In six slots of a motor's stator, neighbouring coils belong to different phases, with up to 600 V between them. They need a barrier that goes in after winding.
- The coils' facing sides are flat and lean toward each other at 15°, closing toward the motor's axis. Each lies 10.5 mm from the centre plane of its own tooth; the teeth are 15° apart.
- The coils are 88 long, end turns included, and reach outward to 99.75 from the axis, measured along the tooth.
- The slot opens to the rotor bore at radius 85 through a gap of 3.8. Nothing may enter the bore.
- It is pushed in from one end, must stay put until resin is cast round it, and must let the resin through.
- Thermal class 155; 3,600 a year.

A flat sheet down the middle of the gap would need something to hold it. A strip folded once to a V springs open against both coils and stays until the resin comes. It also puts two layers of paper between the phases and leaves the middle open for resin to run through.

Aramid paper of 0.25 mm suits the voltage and the heat, and it is stiff enough to push in endwise. It is die-cut and folded hot. The length is the coils' full 88 mm, because the end turns of two phases face each other too.

The fold is the one place that needs care. Faces that follow the coils would meet at 10.5 / sin 7.5° = 80 mm from the axis, inside the rotor bore. A round nose of 0.8 radius ends the V at about 85.9, just short of it, and is narrow enough for the slot's opening.

CAD program (CadQuery, mm):

```python
"""Phase separator. Springs open against the coils of two phases, over their whole length."""

import math
import cadquery as cq

SHEETS, SHEET_T = 140, 0.5
TEETH = 24
TOOTH_W = 9.5
SLOT_FLOOR = 100
PAPER_T = 0.25
NOSE_R = 0.8
SADDLE_H = 3.5
WIRE_D = 1.2
LAYER_PITCH = 1.08
LAYERS = (10, 10, 10, 10, 8)
STACK_L = SHEETS * SHEET_T
TOOTH_PITCH = 360 / TEETH
TURN_W = TOOTH_W + 2 * PAPER_T + WIRE_D
TURN_L = STACK_L + 2 * SADDLE_H + WIRE_D
BUILD = (len(LAYERS) - 1) * LAYER_PITCH + WIRE_D / 2
COIL_W, COIL_L = TURN_W + 2 * BUILD, TURN_L + 2 * BUILD


def beside_slot(along, across, side=1):
    """A point of the tooth on one side of the slot at angle 0: along that tooth from the axis, and across it toward the slot."""
    a = math.radians(TOOTH_PITCH / 2)
    x = along * math.cos(a) + across * math.sin(a)
    y = along * math.sin(a) - across * math.cos(a)
    return x, side * y


half_angle = math.radians(TOOTH_PITCH / 2)
nose_x = (COIL_W / 2 + NOSE_R) / math.sin(half_angle)  # centre of the nose
nose_along = nose_x * math.cos(half_angle)  # where the nose meets the straight sides
edge_along = SLOT_FLOOR - PAPER_T
outside = COIL_W / 2  # the face that lies on the coils
inside = outside + PAPER_T
length = COIL_L

paper = (
    cq.Workplane("XY")
    .moveTo(*beside_slot(edge_along, outside, -1))
    .lineTo(*beside_slot(nose_along, outside, -1))
    .threePointArc((nose_x - NOSE_R, 0), beside_slot(nose_along, outside))
    .lineTo(*beside_slot(edge_along, outside))
    .lineTo(*beside_slot(edge_along, inside))
    .lineTo(*beside_slot(nose_along, inside))
    .threePointArc((nose_x - NOSE_R + PAPER_T, 0), beside_slot(nose_along, inside, -1))
    .lineTo(*beside_slot(edge_along, inside, -1))
    .close()
    .extrude(length / 2, both=True)
)

result = paper
```
